A floor robot's display needs a frame that hides the edge of its lens and finishes the opening in the cover.

Take x and y from the robot's middle and heights from the shelf in the cover, in mm. The recess over that shelf is 136.8 wide, with its front wall at y 87.2 and front corners of radius 6.2. The cover's top is 2 above the shelf. Five push keys fill the rear of the recess, up to y 11.2, and mustn't rub.

The lens lies on the shelf: 132 wide, y 13.6 to 85, corners of radius 4, 2.5 thick. The image below it is 127 wide and runs from y 18.5 to 83.8. To the right of x 36.5 it reaches back to y 14.8, by a step that slants from x 35. Its corners have a radius of 2.5, and those of the step 1.5. All of it must be visible.

Hands and dust cloths pass over it daily. We build 100,000 robots a year, with one frame each.

This is a visible trim piece with little load, so moulded black ABS suits it.

It is a ring about 2 mm wide round the lens, standing on the same shelf, where it can be bonded. At 3.5 mm high it leaves a 1 mm lip over the 2.5 mm lens. The lip covers 2.5 mm of the lens at the sides and 1.2 mm in front, and its opening follows the image, including the step at the right rear. The opening flares by 30 degrees, so the lip hides less of the image from a slanting view.

The outside is 136.5 mm wide, which leaves 0.15 mm a side in the recess. The rear edge stands at y 11.6, 0.4 mm from the keys. The pocket for the lens has 0.2 mm of play all round.

The outer top edges are rounded by 0.8 mm for cloths and fingers. The core forms the lens's pocket from below, and the gate sits low on one side, where the cover hides it.

CAD program (FreeCAD, mm):

```python
"""Display surround. x and y are from the robot's middle; z is from the floor, and the shelf in the cover is at z = 82.5."""

import math
import FreeCAD as App
import Part
from FreeCAD import Vector

DEEP_DRAFT = 0.6
PLAY = 0.2
PANEL_W, PANEL_FRONT, PANEL_CORNER, PANEL_TOP_Z = 136.4, 87, 6, 86
VIEW_W, VIEW_REAR, VIEW_FRONT, NOTCH_X, NOTCH_REAR = 127, 18.5, 83.8, 36.5, 14.8
BUTTON_FRONT = 11.2
GLASS_W = 132
GLASS_REAR = 13.6
GLASS_FRONT = 85
LENS_T = 2.5
BEZEL_T = 1
BEZEL_REAR = BUTTON_FRONT + 0.4
LENS_Z = PANEL_TOP_Z - BEZEL_T - LENS_T


def outline(corners, z, grow=0):
    """A polygon, counterclockwise, with its sides moved out by grow; a corner (x, y, r) is rounded."""
    points = [Vector(corner[0], corner[1], z) for corner in corners]
    runs = []
    for i, corner in enumerate(corners):
        point = points[i]
        u = (point - points[i - 1]).normalize()
        v = (points[(i + 1) % len(points)] - point).normalize()
        turn = math.atan2(u.cross(v).z, u.dot(v))
        point = point + Vector(u.y + v.y, -u.x - v.x, 0) * (grow / (1 + u.dot(v)))
        if len(corner) == 3:
            radius = corner[2] + math.copysign(grow, grow * turn)
            setback = radius * math.tan(abs(turn) / 2)
            middle = point + (v - u).normalize() * (radius / math.cos(turn / 2) - radius)
            runs.append((point - u * setback, middle, point + v * setback))
        else:
            runs.append((point,))
    edges = []
    for i, run in enumerate(runs):
        if len(run) == 3:
            edges.append(Part.Arc(*run).toShape())
        edges.append(Part.LineSegment(run[-1], runs[(i + 1) % len(runs)][0]).toShape())
    return Part.Wire(edges)


def drafted(corners, start, end, draft):
    """The outline raised from one height to another; its sides lean in by the draft."""
    base = outline(corners, start)
    if not draft:
        return Part.Face(base).extrude(Vector(0, 0, end - start))
    grow = -(end - start) * math.tan(math.radians(draft))
    return Part.makeLoft([base, outline(corners, end, grow)], True, True)


def panel(grow=0):
    half, front, radius = PANEL_W / 2 + grow, PANEL_FRONT + grow, PANEL_CORNER + grow
    return [(-half, BEZEL_REAR), (half, BEZEL_REAR), (half, front, radius), (-half, front, radius)]


def glass(grow=0):
    half, rear, front, radius = GLASS_W / 2 + grow, GLASS_REAR - grow, GLASS_FRONT + grow, 4 + grow
    return [(-half, rear, radius), (half, rear, radius), (half, front, radius), (-half, front, radius)]


def view():
    """What is seen of the LCD."""
    half = VIEW_W / 2
    return [(-half, VIEW_FRONT, 2.5), (-half, VIEW_REAR, 2.5), (NOTCH_X - 1.5, VIEW_REAR, 1.5), (NOTCH_X, NOTCH_REAR, 1.5), (half, NOTCH_REAR, 2.5), (half, VIEW_FRONT, 2.5)]


surround = drafted(panel(0.05), LENS_Z, PANEL_TOP_Z, DEEP_DRAFT)
top_edges = [e for e in surround.Edges if abs(e.CenterOfMass.z - PANEL_TOP_Z) < 0.001]
surround = surround.makeFillet(0.8, top_edges)
surround = surround.cut(drafted(glass(PLAY), LENS_Z, LENS_Z + LENS_T, 0))
surround = surround.cut(drafted(view(), LENS_Z + LENS_T, PANEL_TOP_Z, -30))

result = surround
Part.show(result)
```
